At the forward end of its swing a robot's link arm must land on something soft, fixed to the column. Design that bumper.

Datum: midway between two M4 threads (x = ±29, 8.5 mm deep) in an upright wall; y up, z forward. The wall runs from y = -28 to 11. A ledge juts forward from its foot at y = -28. The recess is 125 mm wide; beyond x = ±56 it has a roof at y = 20.

The arm turns about an axis along x at y = 98, z = -47. Round that axis its barrel has a radius of 96 mm and must never touch. Beyond the barrel the arm's front is a flat about 97 mm wide, 15 mm in front of the axis, from 95 to 132 mm out. The arm works to 135° forward from upright and should land about 1° later.

Worst load: 540 N m from the drive plus about 320 N m of weight, which is 7.5 kN at 114 mm. Oil is present. It must be renewable from outside. 2,000 a year.

The arm should land flat, not on an edge. So the bumper's face lies in the plane that the arm's front reaches at 136°, leaning back 44° from the wall. After rounding, about 25 mm of slope is left. Over 97 mm of width the pressure is 7,500 / (25 × 97) = 3 MPa.

NBR stands the oil, and I choose 90 Shore A to carry that pressure. The shape is a pressed block, 124 mm wide, 44 mm high and 34 mm deep. It backs onto the wall and sits on the ledge, so the two M4 screws only locate it. Their heads sit in 8 mm wells on 3 mm floors, reached from the front.

The crest is rounded to 4.5 mm and stays about 2.5 mm clear of the barrel. The nose has a 14 mm radius.

Three pockets, 20 mm deep from behind, take out the thickest rubber, which would cure slowly. They leave walls of 9 mm round the screws' wells and 8 mm at the ends.

The part in CadQuery (millimetres):

```python
"""Front A2 bumper."""

import math
import cadquery as cq

LIMITS = dict(A1=(-170, 170), A2=(-100, 135), A3=(-210, 66), A4=(-185, 185), A5=(-210, 30), A6=(-350, 350))
SHOULDER_OUT = 25
SHOULDER_Z = 400
CLEAR = {3: 3.4, 4: 4.5, 5: 5.5, 6: 6.6, 8: 9, 10: 11}
SINK = {3: 6.5, 4: 8, 5: 10, 6: 11, 8: 15}
FRONT_BUMPER, FRONT_BUMPER_LAND, FRONT_BUMPER_Z = (124, 4), (132, 97), 302  # width and edge radius; from and to along the link arm; the height of its screws
FRONT_BUMPER_CORES, FRONT_BUMPER_CORE = [(-47, 14), (0, 36), (47, 14)], (16, 20, -12)  # each pocket's place and width; their height, depth and middle
A2_BUMPER_SCREWS = [(-29, 0), (29, 0)]
BUMPER_FLOOR = 3
LEDGE = (-72, 274)
NOSE_RIB = [(-72, 313), (-58, 307)]
NECK_FRONT = -15  # the front of the arm's neck, the flat just beyond its barrel, from the arm's axis; minus is forward


def sin(angle):
    return math.sin(math.radians(angle))


def cos(angle):
    return math.cos(math.radians(angle))


def bumper_holes(spots):
    shanks = cq.Workplane("XY").pushPoints(spots).circle(CLEAR[4] / 2).extrude(BUMPER_FLOOR)
    heads = cq.Workplane("XY", origin=(0, 0, BUMPER_FLOOR)).pushPoints(spots).circle(SINK[4] / 2).extrude(40 - BUMPER_FLOOR)
    return shanks.union(heads)


A2_AT = (-SHOULDER_OUT, SHOULDER_Z)


def bumper_core(x, w):
    high, deep, middle = FRONT_BUMPER_CORE
    outline = cq.Sketch().rect(w, high).vertices().fillet(4)
    return cq.Workplane("XY", origin=(x, middle, 0)).placeSketch(outline).extrude(deep, taper=2)


def make_front_a2_bumper():
    """A rounded block of rubber, cored from behind. Its z points forward from its seat; the link arm's neck lands on its slope."""
    (width, edge), bow = FRONT_BUMPER, LIMITS["A2"][1] + 1
    nose, crest = ((A2_AT[0] + NECK_FRONT * cos(bow) - s * sin(bow), A2_AT[1] + NECK_FRONT * sin(bow) + s * cos(bow)) for s in FRONT_BUMPER_LAND)
    points = [LEDGE, (nose[0], LEDGE[1]), nose, crest, (LEDGE[0], NOSE_RIB[0][1] - 1)]
    points = [(z - FRONT_BUMPER_Z, LEDGE[0] - y) for y, z in points]  # from the seat: up, forward

    bumper = cq.Workplane("YZ", origin=(-width / 2, 0, 0)).polyline(points).close().extrude(width)
    for point, r in zip(points, (4.5, 8, 14, 4.5, 4.5)):
        bumper = bumper.edges(cq.selectors.NearestToPointSelector((0, *point))).fillet(r)
    bumper = bumper.faces("|X").edges().fillet(edge)

    for x, w in FRONT_BUMPER_CORES:
        bumper = bumper.cut(bumper_core(x, w))
    return bumper.cut(bumper_holes(A2_BUMPER_SCREWS))


result = make_front_a2_bumper()
```
